Eight cord spools stand on a plate of 38 mm radius in a robot's forearm, on a 28.5 mm radius at ±14°, ±42°, ±70° and ±98° from the palm's side, and this piece steadies their upper ends, each in a 5 x 11 x 3 mm ball bearing whose top lies 21 mm above the plate. Each cord leaves inward 16 mm above the plate with 156 N, or 236 N for seconds, into a liner whose end ferrule, with a 2.52 mm shank to press in and a 3.3 mm head, must be stopped about 21 mm from the axis; the spools are 8.8 mm across from 13 mm up and 9.6 mm below that, where a key must reach their set screws from outside. The plate has M2.5 threads at 0° and ±124° and 2 mm dowels at ±56°, all at 35.05 mm radius, and carries three 6 mm pillars, one at 0° and 16 mm radius and two at ±118.8° and 29.67 mm. Two wrist drives and a fan need the back free, a 3 mm harness passes at 36 mm radius and 84°, the back shell is held 30 mm above the plate at ±136° and 37.3 mm radius, and 50 are needed a year.

A cord pulls its spool inward while its liner pushes outward just as hard. If one piece holds both, the two forces close inside it, but for about a sixth of the pull, which the motor's shaft takes, so bearings and liner stops share a single milled 6061 part.

It is a horseshoe, open at the back. The roof is 3.5 mm thick; each bearing seat is 3 mm deep and leaves a 0.5 mm lip underneath. The seats are 11.02 mm, 0.02 over size for retaining compound. An inner wall, 3 mm thick, hangs down to 13 mm above the plate and has a 2.5 mm hole in line with each cord. The 9.2 mm spool holes run on down beside it, which keeps 0.2 mm round the spools.

Below that there are only narrow posts at 0° and ±56° and two broader feet at the back, so a key passes between them. Two dowels at ±56° place the bearings over the motors. The back feet rise into horns, 12 mm above the roof, for the shell's screws, and a notch lets the harness through. Plain back arms and feet would pass the pillars at ±118.8° by only 0.13 mm, and the 3.4 mm holes for the pillars' M3 screws let them shift by 0.2 mm, so the cage might not go on. A hollow of 3.5 mm radius therefore runs up the arm and foot beside each of these two, 0.37 mm deep. It leaves 0.5 mm round the pillar, and still 0.3 mm when that has shifted all the way.

The model, in FreeCAD:

```python
"""Upper cage. A horseshoe on posts: its roof carries the spools' bearings, its wall the liners, its two horns the back shell.
z = 0 is the wrist's axis, 86 mm above the plate's top face; y points to the palm's side, and angles count from there toward x, the little finger's side."""

import math
import FreeCAD as App
import Part
from FreeCAD import Vector

CLEARANCE = {1.6: 1.8, 2: 2.2, 2.5: 2.7, 3: 3.4, 4: 4.5, 6: 6.6}
DOWEL_D = 2
SEAT_PLAY = 0.02
DOWEL_HOLE = DOWEL_D + SEAT_PLAY
END_PLAY = 0.1
CORD_D = 0.5
CAGE_FERRULE_HOLE = 2.5
STROKE = 40
SLEEVE = (7.6, 22)
PLATE_T = 4
DECK_TOP = -20
UPPER_TOP = DECK_TOP - PLATE_T - SLEEVE[1] - STROKE
BEARING = (5, 11, 3)  # ISO 15 size 618/5, over each spool: bore, outside, width
BEARING_SEAT = BEARING[1] + SEAT_PLAY
HUB_LIFT = 0.5
HUB_BORE = 5
HUB_COLLAR = (9.6, 4.5)
HUB_NECK = (7, 3.6)
DOG_H = 1
HUB_L = HUB_COLLAR[1] + HUB_NECK[1] + DOG_H
RING_LIFT, RING_BASE, RING_CHEEK = HUB_L + END_PLAY, (HUB_COLLAR[0], 3.1), (8.8, 1.3)
RING_L = RING_BASE[1] + RING_CHEEK[1]
SPOOL_STEM = (HUB_BORE - 0.03, RING_LIFT + RING_L + END_PLAY)
SPOOL_RIM = (5.6, 0.5)
SPOOL_DRUM = (8 * CORD_D, 2.6)
SPOOL_ARM, CORD_Z = (SPOOL_DRUM[0] + CORD_D) / 2, HUB_LIFT + SPOOL_STEM[1] + SPOOL_RIM[1] + SPOOL_DRUM[1] / 2
CAGE_H, CAGE_ROOF, CAGE_LIP, CAGE_SILL, CAGE_RIM = 21, 3.5, 9.2, 13, 1.3
UPPER_POST = 4.5
UPPER_RING = 28.5
UPPER_ANGLES = [14 + 28 * k for k in range(4)]
UPPER_WALL = (21, 24)
CAGE_END = 101
CAGE_POST = (32.8, 37.3)
HORN = (120, 132, 140, -53)
UPPER_CAGE_SCREWS = (0, 124, -124)
UPPER_CAGE_DOWELS = (56, -56)
HARNESS_NOTCH = (36, 84)
NOTCH_W = 5.2
BACK_PILLARS = [(26, -14.3), (-26, -14.3)]
PILLAR_ROOM = 7  # across; the 6 mm pillars can shift by 0.2 in their screws' holes
SHELL_SCREW = (-56, CAGE_POST[1], 136)  # height, the frame's radius there, angle
Z = Vector(0, 0, 1)


def sin(degrees):
    return math.sin(math.radians(degrees))


def cos(degrees):
    return math.cos(math.radians(degrees))


def polar(r, angle, z=0.0):
    return Vector(r * sin(angle), r * cos(angle), z)


def both_sides(angles):
    return [side * a for side in (1, -1) for a in angles]


def hole(at, along, d, depth, lead=0.0):
    """The cutters of a hole, with a countersink if it has a lead."""
    way = Vector(along).normalize()
    start = at - way * 0.1
    cutters = [Part.makeCylinder(d / 2, depth + 0.1, start, way)]
    if lead:
        cutters.append(Part.makeCone(d / 2 + lead + 0.1, d / 2, lead + 0.1, start, way))
    return cutters


def arc(a, middle, b):
    return Part.Arc(a, middle, b).toShape()


def short_arc(centre, a, b):
    middle = (a - centre + b - centre).normalize() * (a - centre).Length
    return arc(a, centre + middle, b)


def line(a, b):
    return Part.LineSegment(a, b).toShape()


def sector(r0, r1, a0, a1, z, height):
    middle = (a0 + a1) / 2
    wire = Part.Wire([
        arc(polar(r1, a1, z), polar(r1, middle, z), polar(r1, a0, z)),
        line(polar(r1, a0, z), polar(r0, a0, z)),
        arc(polar(r0, a0, z), polar(r0, middle, z), polar(r0, a1, z)),
        line(polar(r0, a1, z), polar(r1, a1, z)),
    ])
    return Part.Face(wire).extrude(Z * height)


def roof_plate(end, ease):
    """The horseshoe with a rim around its last bearings. Its inside corners have the radius ease."""
    inner, (post, outer) = UPPER_WALL[0], CAGE_POST
    last = UPPER_ANGLES[-1]
    rim = BEARING_SEAT / 2 + CAGE_RIM
    reach = rim + ease
    seat = polar(UPPER_RING, last)

    # corner between the rim and the arm
    r = post - ease
    turn = math.degrees(math.acos((UPPER_RING**2 + r**2 - reach**2) / (2 * UPPER_RING * r)))
    arm_centre = polar(r, last + turn)
    on_arm = polar(post, last + turn)
    rim_start = seat + (arm_centre - seat) * (rim / reach)

    # corner between the rim and the horseshoe's end, which runs out into the inner wall
    gap = CAGE_END - last
    u = UPPER_RING * cos(gap) - math.sqrt(reach**2 - (ease + UPPER_RING * sin(gap)) ** 2)
    end_centre = polar(u, CAGE_END) + polar(ease, CAGE_END + 90)
    rim_end = seat + (end_centre - seat) * (rim / reach)
    r = end_centre.Length
    turn = math.degrees(math.acos((r**2 + inner**2 - ease**2) / (2 * r * inner)))
    tip = polar(inner, CAGE_END + math.degrees(math.atan2(ease, u)) - turn)

    arm_middle = (end + math.degrees(math.atan2(on_arm.x, on_arm.y))) / 2
    side = [
        line(polar(outer, end), polar(post, end)),
        arc(polar(post, end), polar(post, arm_middle), on_arm),
        short_arc(arm_centre, on_arm, rim_start),
        short_arc(seat, rim_start, rim_end),
        short_arc(end_centre, rim_end, tip),
    ]
    edges = side + [edge.mirror(Vector(0, 0, 0), Vector(1, 0, 0)) for edge in side]
    edges.append(arc(polar(outer, -end), polar(outer, 0), polar(outer, end)))
    edges.append(arc(tip, polar(inner, 0), Vector(-tip.x, tip.y, 0)))
    face = Part.Face(Part.Wire(Part.sortEdges(edges)[0]))
    return face.extrude(Z * CAGE_ROOF)


def winding(angle):
    """On which side a cord leaves its spool: the one on which its liner passes the pillars."""
    return math.copysign(1, angle) * (-1 if abs(angle) > UPPER_ANGLES[0] else 1)


def harness_notch(z, depth):
    r, angle = HARNESS_NOTCH
    centre = polar(r, angle, z)
    across, out = polar(NOTCH_W / 2, angle + 90), polar(10, angle)
    a, b = centre + across, centre - across
    sides = Part.makePolygon([b, b + out, a + out, a])
    wire = Part.Wire([arc(a, polar(r - NOTCH_W / 2, angle, z), b)] + sides.Edges)
    return Part.Face(wire).extrude(Z * depth)


def cord_line(angle, top, r):
    """A point on a tendon's run from its spool straight toward the forearm's axis."""
    return polar(r, angle + winding(angle) * math.degrees(math.asin(SPOOL_ARM / UPPER_RING)), top + CORD_Z)


def on_wall(wall, angles, z):
    return [polar(sum(wall) / 2, a, z) for a in angles]


def cage_holes(ring, angles, top, wall, screws, dowels):
    """A bearing's seat over each spool, and a ferrule's hole before it. The spool's own hole runs on down the wall, which so clears the spool's 8.8 mm part."""
    cutters = []
    for a in both_sides(angles):
        seat = polar(ring, a, top + CAGE_H)
        cutters += hole(seat, -Z, BEARING_SEAT, BEARING[2], 0.2)
        cutters += hole(seat, -Z, CAGE_LIP, CAGE_H - CAGE_SILL + 0.1)
        spot = cord_line(a, top, wall[1])
        cutters += hole(spot, Vector(-spot.x, -spot.y, 0), CAGE_FERRULE_HOLE, wall[1] - wall[0] + 0.5)
    for at in screws:
        cutters += hole(at, Z, CLEARANCE[2.5], CAGE_H + 0.1)
    for at in dowels:
        cutters += hole(at, Z, DOWEL_HOLE, 4, 0.2)
    return cutters


roof, (foot, horn, end, crest) = UPPER_TOP + CAGE_H - CAGE_ROOF, HORN

plate = roof_plate(end, 2.2).translated(Vector(0, 0, roof))
sill = UPPER_TOP + CAGE_SILL
pieces = [sector(*UPPER_WALL, -CAGE_END, CAGE_END, sill, roof - sill)]
for a in (UPPER_CAGE_SCREWS[0], *UPPER_CAGE_DOWELS):
    pieces.append(sector(*CAGE_POST, a - UPPER_POST, a + UPPER_POST, UPPER_TOP, roof - UPPER_TOP))
for side in (1, -1):
    pieces.append(sector(*CAGE_POST, side * foot, side * end, UPPER_TOP, roof - UPPER_TOP))
    pieces.append(sector(*CAGE_POST, side * horn, side * end, UPPER_TOP + CAGE_H, crest - UPPER_TOP - CAGE_H))
cage = plate.multiFuse(pieces).removeSplitter()

cage = cage.cut(harness_notch(roof - 0.1, CAGE_ROOF + 0.2))
for cutter in cage_holes(UPPER_RING, UPPER_ANGLES, UPPER_TOP, UPPER_WALL, on_wall(CAGE_POST, UPPER_CAGE_SCREWS, UPPER_TOP), on_wall(CAGE_POST, UPPER_CAGE_DOWELS, UPPER_TOP)):
    cage = cage.cut(cutter)
for x, y in BACK_PILLARS:
    for cutter in hole(Vector(x, y, UPPER_TOP), Z, PILLAR_ROOM, CAGE_H + 0.1):  # hollows the back arms and feet
        cage = cage.cut(cutter)
z, r, angle = SHELL_SCREW
for a in both_sides([angle]):
    for cutter in hole(polar(r, a, z), polar(-1, a), 2, r - CAGE_POST[0] + 0.2):
        cage = cage.cut(cutter)

result = cage.removeSplitter()
Part.show(result)
```
